- Covers a round service opening in the sloping floor of a robot's shoulder fork, above the cables of the base joint.
- Seat, from the opening's axis: a recess 78.6 mm across and 6.5 mm deep, with a 56 mm opening. Four M4 threads lie on a 67 mm circle at 45 degrees to the slope.
- A rubber gasket, 1 mm thick when pressed, lies between seat and cover.
- The upper arm swings over it, so nothing may stand more than 5 mm above the floor.
- Coolant and chips land on it; it carries no load but the gasket's.
- 400 a year.

A round lid in a round recess is quickest on the lathe. It is turned from 6061 aluminium in two chuckings, drilled and notched on the mill, tumbled to break the edges, and painted.

It is 78 mm across, 0.3 mm clear all round, and 6 mm thick. On the 1 mm gasket its face stands 0.5 mm above the floor, well under the arm.

The screw seats are notches 10 mm wide, cut 4 mm deep and open to the rim. An M4 cap head is 4 mm high and ends flush, with 2 mm of metal under it. A pocket 49 mm across and 3 mm deep underneath takes out weight and leaves the full thickness in the rim, where the gasket has to be pressed.

The part in build123d (millimetres):

```python
"""Hatch cover."""

import math
from typing import NamedTuple
from build123d import *

def polar(radius, angle):
    return radius * math.cos(math.radians(angle)), radius * math.sin(math.radians(angle))


TOP = Plane.XY
UP = (Align.CENTER, Align.CENTER, Align.MIN)
CLEAR = {3: 3.4, 4: 4.5, 5: 5.5, 6: 6.6, 8: 9, 10: 11}  # ISO 273 medium
DRILL_POINT = math.tan(math.radians(20))  # of a 140 degree drill
LEAD = 0.5  # lead-in chamfer


def stand(side, points, height):
    return [side.location * Pos(u, v, height) for u, v in points]


class Pockets(NamedTuple):
    """Pockets, slots or notches with round corners, at places (u, v, turn)."""
    note: str
    side: Plane
    size: tuple
    radius: float
    top: float
    floor: float
    places: list

    def waste(self):
        with BuildSketch() as shape:
            with Locations(*(Location((u, v), turn) for u, v, turn in self.places)):
                SlotOverall(*self.size) if 2 * self.radius == self.size[1] else RectangleRounded(*self.size, self.radius)
        extrude(self.side.offset(self.floor) * shape.sketch, amount=self.top - self.floor + 0.2, dir=self.side.z_dir)


class Holes(NamedTuple):
    """Holes that are "drilled" or "reamed" (through, or blind with the drill's point), or "spot" faces."""
    note: str
    side: Plane
    points: list
    d: float
    top: float
    floor: float
    kind: str = "drilled"
    blind: bool = False

    def waste(self):
        with Locations(*stand(self.side, self.points, self.floor - (not self.blind and self.kind != "spot"))):
            Cylinder(self.d / 2, self.top - self.floor + 1.2, align=UP)
            if self.blind:
                Cone(self.d / 2, 0, self.d / 2 * DRILL_POINT, align=UP, rotation=(180, 0, 0))


def machine(features):
    """Cuts the features from the part that is being built."""
    with BuildPart() as chips:
        for feature in features:
            feature.waste()
    add(chips.part, mode=Mode.SUBTRACT)


def notches(note, side, screws, width, top, floor):
    """Screw seats at (u, v, way) that open to the edge that way."""
    return Pockets(note, side, (2.5 * width, width), width / 2, top, floor, [(u + polar(0.75 * width, way)[0], v + polar(0.75 * width, way)[1], way) for u, v, way in screws])


def spots(screws):
    return [screw[:2] for screw in screws]


HATCH_D = 78
HATCH_PCD = 67
HATCH_THICK = 6


class Turned(NamedTuple):
    """A turned blank from z = start up: outside and inside are steps (diameter, z where the step ends)."""
    start: float
    outside: list
    inside: list
    cuts: list = []
    edge: float = LEAD

    def contour(self, steps, way):
        """Points (r, z) up the outside (way 1) or the inside (way -1), with a chamfer on each outer corner."""
        points, z0 = [], self.start
        for k, (d, z1) in enumerate(steps):
            before, after = (steps[j][0] if 0 <= j < len(steps) else d - 99 * way for j in (k - 1, k + 1))
            low, high = (self.edge * (d > 0 and way * (d - other) > 2.5 * self.edge) for other in (before, after))
            points += [(d / 2 - way * low, z0), (d / 2, z0 + low)] if low else [(d / 2, z0)]
            points += [(d / 2, z1 - high), (d / 2 - way * high, z1)] if high else [(d / 2, z1)]
            z0 = z1
        return points

    def make(self):
        with BuildPart() as part:
            with BuildSketch(Plane.XZ):
                Polygon(*self.contour(self.outside, 1), *self.contour(self.inside, -1)[::-1], align=None)
            revolve(axis=Axis.Z)
            if self.cuts:
                machine(self.cuts)
        return part.part


def round_cover(d, thick, pcd, start):
    screws = [(*polar(pcd / 2, start + 90 * k), start + 90 * k) for k in range(4)]
    return Turned(0, [(d, thick)], [(pcd - 18, thick - 3), (0, thick)], [
        notches("screw seats", TOP, screws, 10, thick, thick - 4), Holes("screws", TOP, spots(screws), CLEAR[4], thick - 4, 0)])


HATCH = round_cover(HATCH_D, HATCH_THICK, HATCH_PCD, 45)

result = HATCH.make()
```
